- The user grips this wheel, often in gloves, to take in slack chain and to open a hoist's brake.
- It is fixed to the front of the brake gear. Datum: that face, 66 mm in diameter, with two M5 threads 12 mm deep, opposite each other at 28 mm radius.
- Through the middle comes a fixed stop's hub, 22 mm in diameter and 10 mm high. On it sit a 30 mm washer, 2.5 mm thick, and an M10 nut. The shaft ends at 26 mm. A socket must reach the nut.
- The wheel moves 0.6 mm outward against these parts when the brake opens.
- Behind it, 3 mm below the face, lies the lever, with a 66.6 mm hole round the gear. On the lever a selector knob comes to 47.5 mm from the axis.
- Twist by hand: up to 15 N·m. Expect drops and knocks.
- 6,000 a year.

Gloved fingers need something to push against, so the rim has six lobes of 37 mm radius with 19 mm scallops between them. Such a shape, dished and bored, would take much milling. I have it investment cast in steel, which also survives drops, and coat it black.

It is 28 mm high, so the rim stands 2 mm above the shaft's end and shields it. A dish opens from 35 mm at its floor to 44 mm and lets the washer and a socket in. The floor lies 2 mm below the washer, more than the 0.6 mm that the wheel travels.

The two screws stand in the middle of opposite lobes, with about 4 mm of metal between their 9.5 mm counterbores and the scallops. M5 x 30 screws then enter the gear by 7 mm. Only their clearance holes are drilled.

A plain foot of 79 mm diameter covers the lever's hole and stays clear of the selector.

CAD program (CadQuery, mm):

```python
"""Handwheel. Z is its axis and points outward; the brake gear's face, on which it sits, is at Z = 84."""

import math
import cadquery as cq

LEVER_ANGLE = -46.5
CLEAR = {3: 3.1, 4: 4.2, 5: 5.5, 6: 6.6, 12: 12.2}  # holes for rivets, screws and pins
CAM_HUB = 22
CHANGE_TOP = 84
WHEEL_R, LOBE_R, LOBES, SCALLOP_R, SCALLOP_AT, WHEEL_TOP, WHEEL_FLOOR = 39.5, 37, 6, 19, 48.5, 112, 92
WHEEL_SCREW_R = 28
SCREW_SEAT = WHEEL_TOP - 5


def polar(r, angle):
    return r * math.cos(math.radians(angle)), r * math.sin(math.radians(angle))


def plan(more):
    return (
        cq.Sketch()
        .circle(LOBE_R + more)
        .parray(SCALLOP_AT + 2 * more, 30 - LEVER_ANGLE, 360, LOBES)
        .circle(SCALLOP_R, mode="s")
        .reset()
        .vertices()
        .fillet(5)
    )


def spin(profile):
    """A solid of revolution about Z from corners (r, height)."""
    return cq.Workplane("XZ").polyline(profile).close().revolve(360, (0, 0, 0), (0, 1, 0))


WHEEL_SCREWS = [polar(WHEEL_SCREW_R, 60 - LEVER_ANGLE), polar(WHEEL_SCREW_R, 240 - LEVER_ANGLE)]

rim = CHANGE_TOP + 5
grip = (
    cq.Workplane("XY", origin=(0, 0, rim))
    .placeSketch(plan(1), plan(0).moved(cq.Location(cq.Vector(0, 0, WHEEL_TOP - rim))))
    .loft()
    .faces(">Z")
    .edges()
    .fillet(2)
)
base = (
    cq.Workplane("XY", origin=(0, 0, CHANGE_TOP))
    .circle(WHEEL_R)
    .extrude(rim - CHANGE_TOP)
    .faces(">Z")
    .edges()
    .chamfer(1)
)
wheel = (
    grip.union(base)
    .cut(spin([(0, WHEEL_FLOOR), (17.5, WHEEL_FLOOR), (19, WHEEL_FLOOR + 1.5), (21, WHEEL_TOP - 1), (22, WHEEL_TOP), (0, WHEEL_TOP)]))
    .cut(spin([(0, CHANGE_TOP), (20, CHANGE_TOP), (18, CHANGE_TOP + 3), (0, CHANGE_TOP + 3)]))
    .copyWorkplane(cq.Workplane("XY", origin=(0, 0, WHEEL_TOP)))
    .pushPoints([(0, 0)])
    .hole(CAM_HUB + 2)
    .pushPoints(WHEEL_SCREWS)
    .cboreHole(CLEAR[5], 9.5, WHEEL_TOP - SCREW_SEAT)
)

result = wheel
```
